- Closes the hub of a racing quadcopter from below, holding four arm roots against the deck above them.
- Arms: 18 mm wide, meeting at the hub centre, at 37.5 degrees either side of the cross axis x.
- Twelve M3 button-head screws pass up through it at (±6.4, ±4.9), (±15.25, ±15.25) and (±23.4, ±11.2) mm from the hub centre. Heads are 5.7 mm across and 1.65 mm high.
- Each arm carries 14 N upward at 110 mm from the centre, or 75 N at 81 mm in a bad landing, which levers its inner end down.
- The craft stands on feet that reach 12 mm below the arms; plate and heads must stay off the ground.
- One arm at a time is drawn out lengthwise while the others stay in place.
- 3,000 a year, used on wet grass. The shop cannot cut carbon or glass sheet.

An X covers the arm roots and nothing else. It is two crossed bars, 59 mm long and 18 mm wide, at the arms' own angles, routed from 2 mm phenolic laminate.

Each leg ends 29.5 mm from the centre, about 4 mm beyond the outer screw. Its width leaves 2 mm of sheet between the outer hole and the leg's side. A bad landing levers the arm's inner end down with 75 x 55.6/17.3 = 241 N, close to the inner screw, where all four legs join.

The inner corners have a 5 mm radius, which avoids a sharp notch between the legs; the outer ones have 4 mm. Holes are 3.2 mm, so the screws pass freely.

With 2 mm of plate and 1.65 mm of head, 8.35 mm remains above the ground. All twelve holes are in one piece, so nine screws still hold it when one arm is out.

The part in CadQuery (millimetres):

```python
"""Clamp plate. The X under the four arm roots."""

import cadquery as cq

SWEEP = 37.5  # each arm's angle from the x axis
DECK_T = 2
M3_CLEAR = 3.2
HUB_REACH, HUB_CORNER = 29.5, 4
CLAMP_CROTCH = 5
STACK = 30.5  # the standard square of flight controllers, M3
INNER_HOLE = (6.4, 4.9)
POST_HOLE = (STACK / 2, STACK / 2)
OUTER_HOLE = (23.4, 11.2)
ARM_HOLES = (INNER_HOLE, OUTER_HOLE, POST_HOLE)
ARM_W = 18


def four_corners(x, y):
    return [(x, y), (-x, y), (-x, -y), (x, -y)]


HUB_HOLES = [place for hole in ARM_HOLES for place in four_corners(*hole)]

arm = (
    cq.Workplane("XY")
    .rect(2 * HUB_REACH, ARM_W)
    .extrude(DECK_T)
    .edges("|Z")
    .fillet(HUB_CORNER)
)

plate = (
    arm.rotate((0, 0, 0), (0, 0, 1), SWEEP)
    .union(arm.rotate((0, 0, 0), (0, 0, 1), -SWEEP))
    .edges("|Z")
    .edges(cq.selectors.BoxSelector((-ARM_W, -ARM_W, -1), (ARM_W, ARM_W, DECK_T + 1)))
    .fillet(CLAMP_CROTCH)
    .faces(">Z")
    .workplane(origin=(0, 0, 0))
    .pushPoints(HUB_HOLES)
    .hole(M3_CLEAR)
)

result = plate
```
